A robot's main switch faces backward, just inside the tail, where a user can reach it between two decks. This part holds it. Positions are from the switch panel's outer face and the lower deck's top.

- Switch: a snap-in rocker, 31 × 25 mm outside, for a cut-out of 28.5 × 22 mm in thin panels, long side level. It reaches 26 mm ahead of the panel's face. Its middle sits 32 mm up.
- Lower deck: two M4 threads, 32 mm apart, 19 mm ahead of the panel's face and centred on the switch. The deck ends 32 mm behind that face.
- Upper deck: 64 mm up.
- Push on the rocker: 50 N, from behind.
- Fingers touch it. Dry indoor use.
- 50 a year.

An angle of bent sheet does all of this: an upright panel for the switch and a foot for the screws. It is laser-cut with its holes and bent once. The alloy is 5052, which bends well, with a 3 mm inside radius.

The sheet is 2.5 mm thick, a size in which 5052 is stocked; in 2.66 mm, a steel gauge, it isn't. 50 N pushed about 29.5 mm above the foot makes 1.48 N m at the bend; 50 mm of width gives 52 mm³ and 28 MPa. The foot points forward, so the push presses its front edge onto the deck and lifts the bend. The screws, 10.7 mm behind that edge, hold it down: 50 N × 32 mm / 10.7 mm is 150 N, or 75 N each, which is little for M4.

The panel is 52 mm high, which leaves 12 mm under the upper deck, and its top corners are rounded 4 mm. The cut-out is 28.7 mm long, 0.2 mm over the nominal size, as the switch needs in a panel over 1.5 mm thick.

The foot is 30 mm long with two 4.5 mm holes. The bracket is screwed down first, while the holes are open from above; then the switch snaps in. With no threads to mask, it is anodised all over. Laser-cut edges are sharp, and fingers meet those of its outline: they are broken 0.3 mm before it is anodised. The switch and the screws cover the edges of the cut-out and the holes.

The part in CadQuery (millimetres):

```python
"""Switch bracket. The panel's outer face lies on y = 0, and its foot points to -y."""

import cadquery as cq

CLEAR = {3: 3.4, 4: 4.5, 5: 5.5, 6: 6.6}  # clearance holes
BRACKET_T = 2.5
BRACKET_R = 3
EDGE_BREAK = 0.3  # on the outline, which fingers meet; before anodising
BRACKET_W = 50
BRACKET_H = 52
BRACKET_FOOT = 30
BRACKET_HOLES = [(-16, -19), (16, -19)]
SWITCH_H, SWITCH_CUT = 32, (28.7, 22)  # the rocker's 28.5, and 0.2 for a panel over 1.5

bracket = (
    cq.Workplane("YZ")
    .polyline([(0, 0), (0, BRACKET_H), (-BRACKET_T, BRACKET_H), (-BRACKET_T, BRACKET_T), (-BRACKET_FOOT, BRACKET_T), (-BRACKET_FOOT, 0)])
    .close()
    .extrude(BRACKET_W / 2, both=True)
    .edges(cq.selectors.NearestToPointSelector((0, -BRACKET_T, BRACKET_T)))
    .fillet(BRACKET_R)
    .edges(cq.selectors.NearestToPointSelector((0, 0, 0)))
    .fillet(BRACKET_R + BRACKET_T)
    .edges("|Y and >Z")
    .fillet(4)
    # The foot's front end and the panel's top, from which the break runs on round the corners and down both sides
    .edges("<Y or (|X and >Z)")
    .chamfer(EDGE_BREAK)
)
switch = cq.Workplane("XZ").center(0, SWITCH_H).rect(*SWITCH_CUT).extrude(BRACKET_FOOT)
holes = cq.Workplane("XY").pushPoints(BRACKET_HOLES).circle(CLEAR[4] / 2).extrude(BRACKET_T)

result = bracket.cut(switch).cut(holes)
```
